This body joins the spindle, handle and crank wheel of a hand drill; 30,000 are needed a year. Measure from where the wheel's axis crosses the spindle's. Ahead, a 9.45 mm spindle runs on that line and thrusts through an 8 mm ball on a 9.2 mm pad, seated in a 118° drill point whose full bore ends at 9.5 mm; the chuck comes back to 78.5 mm. Behind, a 9.45 mm handle shaft starts at 10.5 mm, with a 4 x 30 mm cross pin at 16 mm, and the handle's ferrule begins at 63.8 mm. Pinions 24.5 mm across turn between 25 and 42 mm on both sides. The wheel's washer sits 8 mm above the line, on an axle with a 9.5 mm riveted tail of 16 mm grip; its teeth come down to 7.2 mm at 32 mm radius. Loads are 200 N along the shaft, 6.2 N m twist at the pin, and 100 N parallel to the wheel's axis, 123 mm behind it. It lives in a damp shed.

At 30,000 a year, a zinc die-casting pays for its tool and gives rails, barrel and windows in one piece. The bores are drilled, then reamed to 9.5 mm so that the steel shafts need no bushes. Paint keeps off the damp.

The 15 mm barrel leaves 2.75 mm round the bores. Windows 18 mm long and 26 mm wide give each pinion 0.5 mm at either end. Beside them stand rails 3 mm thick and 13 mm deep, 0.7 mm below the wheel's teeth. With the nose held, the sideways load makes 16.6 N m at the front window, or about 110 MPa in the rails before corner effects.

An 8 mm rib carries the cross pin from barrel to rail. If only its first 5 mm bears, the twist puts 21 MPa on the zinc. Pockets leave a 3 mm web, and faces have 2° draft. Two 2.5 mm holes oil the front bearing and the thrust end.

The model, in CadQuery:

```python
"""Frame."""

import cadquery as cq
from math import radians, tan

boss_bore = 9.5  # for spindle, handle insert and pinions
body_pin_d = 4
oil_hole_d = 2.5
module = 1.5
wheel_teeth = 56
pinion_float = 0.5  # between a pinion's thrust collar and its window
wheel_pitch_r = module * wheel_teeth / 2
frame_front, frame_rear = -71.5, 63.5
frame_width = 32
boss_d, bead_d, bead_width = 15, 16.5, 3
front_corner, rear_corner = -43.5, 47.5  # where the 45 degree gussets leave the rails
gusset_slope = 25  # of the front gussets' faces on the wheel's side
frame_depth, web, rail = 13, 4, 3
axle_boss_d, pin_rib_d = 17, 8
frame_draft = 2
window_in, window_out, window_radius = 24.5, wheel_pitch_r + pinion_float, 2
axle_seat = 8  # either face of the axle's boss
bore_end = 9.5  # of either blind bore
body_pin_x = 16
oil_holes = (-57, -16)  # on the far side, to the front bearing and to the ball
axle_tail_d = 9.5
axle_mouth_d = 10.5
point_slope = tan(radians(31))  # of the floor that a 118 degree drill leaves


def drill_point(d):
    """Height of a 118 degree drill's point."""
    return d / 2 * point_slope


def drilled(d, depth):
    """The room that a drill leaves, down from z = 0."""
    return (
        cq.Workplane("XZ")
        .polyline([(0, 0), (0, -depth - drill_point(d)), (d / 2, -depth), (d / 2, 0)])
        .close()
        .revolve(360, (0, 0, 0), (0, 1, 0))
    )


def frame_casting():
    """Two rails and a barrel, with a window for each pinion; z points to the wheel."""
    half, gusset = frame_width / 2, frame_width / 2 - boss_d / 4
    pocket_outline = (
        cq.Sketch()
        .rect(window_in - 1.5 * rail, frame_width - 2 * rail)
        .vertices()
        .fillet(1.5)
    )
    pockets = (
        cq.Workplane("XY", origin=(0, 0, -frame_depth / 2))
        .placeSketch(pocket_outline)
        .extrude((frame_depth - rail) / 2, taper=frame_draft)
        .faces(">Z")
        .edges()
        .fillet(0.8)
        .mirror("XY", union=True)
    )

    outline = (
        cq.Sketch()
        .polygon([
            (front_corner - gusset, gusset - half),
            (front_corner, -half),
            (rear_corner, -half),
            (rear_corner + gusset, gusset - half),
            (rear_corner + gusset, half - gusset),
            (rear_corner, half),
            (front_corner, half),
            (front_corner - gusset, half - gusset),
            (front_corner - gusset, gusset - half),
        ])
        .vertices(">Y or <Y")
        .fillet(3)
    )
    frame = (
        cq.Workplane("XY")
        .placeSketch(outline)
        .extrude(frame_depth / 2, taper=frame_draft)
        .mirror("XY", union=True)
    )

    # the rails run into the front boss without a step
    slope = (
        cq.Workplane("XY")
        .box(frame_width, frame_width, frame_depth, centered=(False, True, False))
        .translate((-frame_width, 0, 0))
        .rotate((0, 0, 0), (0, 1, 0), -gusset_slope)
        .translate((front_corner, 0, frame_depth / 2))
    )
    frame = frame.cut(slope)

    # thins the rear gussets
    thinning = (
        cq.Workplane("XY", origin=(rear_corner + half, 0, -frame_depth / 2))
        .rect(frame_width, 2 * frame_width)
        .extrude((frame_depth - web) / 2, taper=frame_draft)
        .mirror("XY", union=True)
    )
    frame = frame.cut(thinning)

    pocket_x = (window_in - rail / 2) / 2
    for x in (-pocket_x, pocket_x):
        frame = frame.cut(pockets.translate((x, 0, 0)))

    barrel = (
        cq.Workplane("YZ", origin=(frame_front + bead_width / 2, 0, 0))
        .circle(boss_d / 2)
        .extrude(frame_rear - frame_front - bead_width)
    )
    bead = (
        cq.Workplane("YZ")
        .circle(bead_d / 2)
        .extrude(bead_width)
        .edges("%CIRCLE")
        .fillet(1.4)
    )
    barrel = (
        barrel
        .union(bead.translate((frame_front, 0, 0)))
        .union(bead.translate((frame_rear - bead_width, 0, 0)))
    )
    frame = frame.union(barrel)

    axle_boss = (
        cq.Workplane("XY")
        .circle(axle_boss_d / 2)
        .extrude(axle_seat, taper=frame_draft)
        .mirror("XY", union=True)
    )
    frame = frame.union(axle_boss)

    # holds the body pin
    pin_rib = (
        cq.Workplane("XZ")
        .center(body_pin_x, 0)
        .circle(pin_rib_d / 2)
        .extrude((frame_width - rail) / 2, both=True)
    )
    frame = frame.union(pin_rib)

    # pinion windows
    window_outline = (
        cq.Sketch()
        .rect(window_out - window_in, frame_width - 2 * rail)
        .vertices()
        .fillet(window_radius)
    )
    window = (
        cq.Workplane("XY")
        .placeSketch(window_outline)
        .extrude(boss_d, taper=-frame_draft)
        .mirror("XY", union=True)
    )
    window_x = (window_in + window_out) / 2
    for x in (-window_x, window_x):
        frame = frame.cut(window.translate((x, 0, 0)))
    return frame


front_bore = (
    drilled(boss_bore, -frame_front - bore_end)
    .rotate((0, 0, 0), (0, 1, 0), -90)
    .translate((frame_front, 0, 0))
)
rear_bore = (
    drilled(boss_bore, frame_rear - bore_end)
    .rotate((0, 0, 0), (0, 1, 0), 90)
    .translate((frame_rear, 0, 0))
)
body_pin_hole = (
    cq.Workplane("XZ")
    .center(body_pin_x, 0)
    .circle(body_pin_d / 2)
    .extrude(frame_width, both=True)
)
oil_drillings = (
    cq.Workplane("XY")
    .pushPoints([(x, 0) for x in oil_holes])
    .circle(oil_hole_d / 2)
    .extrude(-boss_d)
)

result = (
    frame_casting()
    .cut(front_bore)
    .cut(rear_bore)
    .copyWorkplane(cq.Workplane("XY", origin=(0, 0, axle_seat)))
    .cskHole(axle_tail_d, axle_mouth_d, 90)
    .cut(body_pin_hole)
    .cut(oil_drillings)
)
```
